When the robot drags its supply cable, the pull must go into the cable's jacket and never reach the soldered cores. This part holds the jacket inside the tail, against a fixed saddle.

- Cable: 6 mm outside, rubber jacket. Its axis is the datum and lies level with the saddle's flat face.
- Saddle: half-round groove, 8.6 mm long, with M2 threads 4 mm deep in its face, 6.5 mm either side of the axis. Three ribs, 1.2 mm wide and 2.87 mm apart between centres, the middle one halfway along, stand 0.5 mm into the groove.
- Screws: the 12 mm M2 cap screws used elsewhere in the robot, with 3.8 mm heads.
- Room: a circuit board and a grommet leave 17 mm along the cable. The housing is a dome of 26 mm inner radius, centred on the cable's axis 18 mm ahead of the saddle's middle.

The jacket may be a few tenths under size. Dry indoor use; two a year.

The grip must reach a jacket that may be thin, so the bar never touches the saddle. Its face stands 0.6 mm off, and the screws squeeze only the cable. Three ribs, each 1.2 mm wide, stand 0.5 mm into the 6 mm groove and bite the rubber, which holds better against a pull than a smooth bore.

The bar is 8.6 mm wide to match the saddle and 21.6 mm long with round ends, which leaves 3.1 mm of material outside each 2.4 mm screw hole. Its back lies 8.5 mm from the cable's axis, so a 12 mm screw reaches 3.5 mm into the 4 mm thread. That also leaves 5.5 mm of plastic behind the groove, where the bar bends.

For two a year I print it in ABS. It is filled solid because it works in bending, and it lies on its back with the groove up, so the ribs need no support.

CAD program (build123d, mm):

```python
"""Tether clamp. A ribbed bar that bears only on the tether's jacket."""

import functools
from build123d import *

FAR = 60  # a cut that runs right through
M2_CLEAR = 2.4
CLOSE_SEAT = 8.5
TETHER_D = 6
CLAMP_L = 8.6
CLAMP_Y = 6.5
CLAMP_GAP = 0.6
CLAMP_RIBS, CLAMP_RIB_W, CLAMP_BITE = 3, 1.2, 0.5


@functools.cache
def tether_groove():
    """The tether's groove in saddle and clamp, with ribs that bite into the jacket."""
    with BuildPart() as groove:
        Cylinder(TETHER_D / 2, CLAMP_L, rotation=(0, 90, 0))
        with GridLocations(CLAMP_L / CLAMP_RIBS, 0, CLAMP_RIBS, 1):
            Box(CLAMP_RIB_W, FAR, FAR, mode=Mode.SUBTRACT)
        Cylinder(TETHER_D / 2 - CLAMP_BITE, CLAMP_L, rotation=(0, 90, 0))
    return groove.part


with BuildPart() as clamp:
    with BuildSketch(Plane.XY.offset(-CLOSE_SEAT)):
        SlotCenterToCenter(2 * CLAMP_Y, CLAMP_L, rotation=90)
        with Locations((0, CLAMP_Y), (0, -CLAMP_Y)):
            Circle(M2_CLEAR / 2, mode=Mode.SUBTRACT)
    extrude(amount=CLOSE_SEAT - CLAMP_GAP)
    add(tether_groove(), mode=Mode.SUBTRACT)

result = clamp.part
```
